A two-part plastic guard shuts off the gear mesh of a mixer drum. This piece holds the guard's lower screw.

Sizes are (out from the drum's axis, up from the tilt axis), in the plane through both.

- It stands on the yoke's flat steel end, whose inner face is at 388 and reaches down to −55.
- An M4 screw crosses it at (342, −98). The guard's two tabs leave a 3 mm gap for it.
- A pinion of 34.5 mm radius turns on the tilt axis from 338 to 359, and its 14 mm radius hub goes on to 375. The shaft's housing, 20.75 mm in radius, starts at 377.
- Screw heads on the turning drum sweep out to 329.
- Load: 50 N sideways at the screw.
- Cement splash and hosing. 2,000 a year.

The screw hangs 46 mm in and some 60 mm below the place where the lug can be fixed, with a pinion in the corner between. A flat cranked plate gets there, cut by laser from 3 mm S235 to fill the tabs' gap. It needs no bend.

Its 20 mm root is welded to the yoke from −26 to −46, just clear of the shaft's housing. From there the upper edge slopes down under the pinion and passes its tips by about 3.5 mm. The inner edge stops at 335, 6 mm from the drum's screw heads.

The root is the weakest place. 50 N sideways bends it with 50 × 46 / 30 = 77 MPa and twists it with about 57 MPa, an equivalent of some 125 MPa.

The 4.5 mm hole has at least 7 mm from its centre to any edge. The lug is coated black together with the yoke.

CAD program (FreeCAD, mm):

```python
"""Lower lug."""

import FreeCAD as App
import Part
from FreeCAD import Vector

YOKE_WALL = 4
FLAT_X = 396
LUG_T = 3
GUARD_SCREWS = [(372, 61), (390, 61), (342, -98)]
FLAT_IN = FLAT_X - 2 * YOKE_WALL
LOWER_LUG = [(FLAT_IN, -46), (FLAT_IN, -26), (374, -26), (335, -60), (335, -105), (350, -105), (350, -86)]
screws = GUARD_SCREWS[2:]

outline = Part.makePolygon([Vector(x, y, 0) for x, y in LOWER_LUG + LOWER_LUG[:1]])
result = Part.Face(outline).extrude(Vector(0, 0, LUG_T))
for x, y in screws:
    result = result.cut(Part.makeCylinder(2.25, LUG_T + 2, Vector(x, y, -1)))

Part.show(result)
```
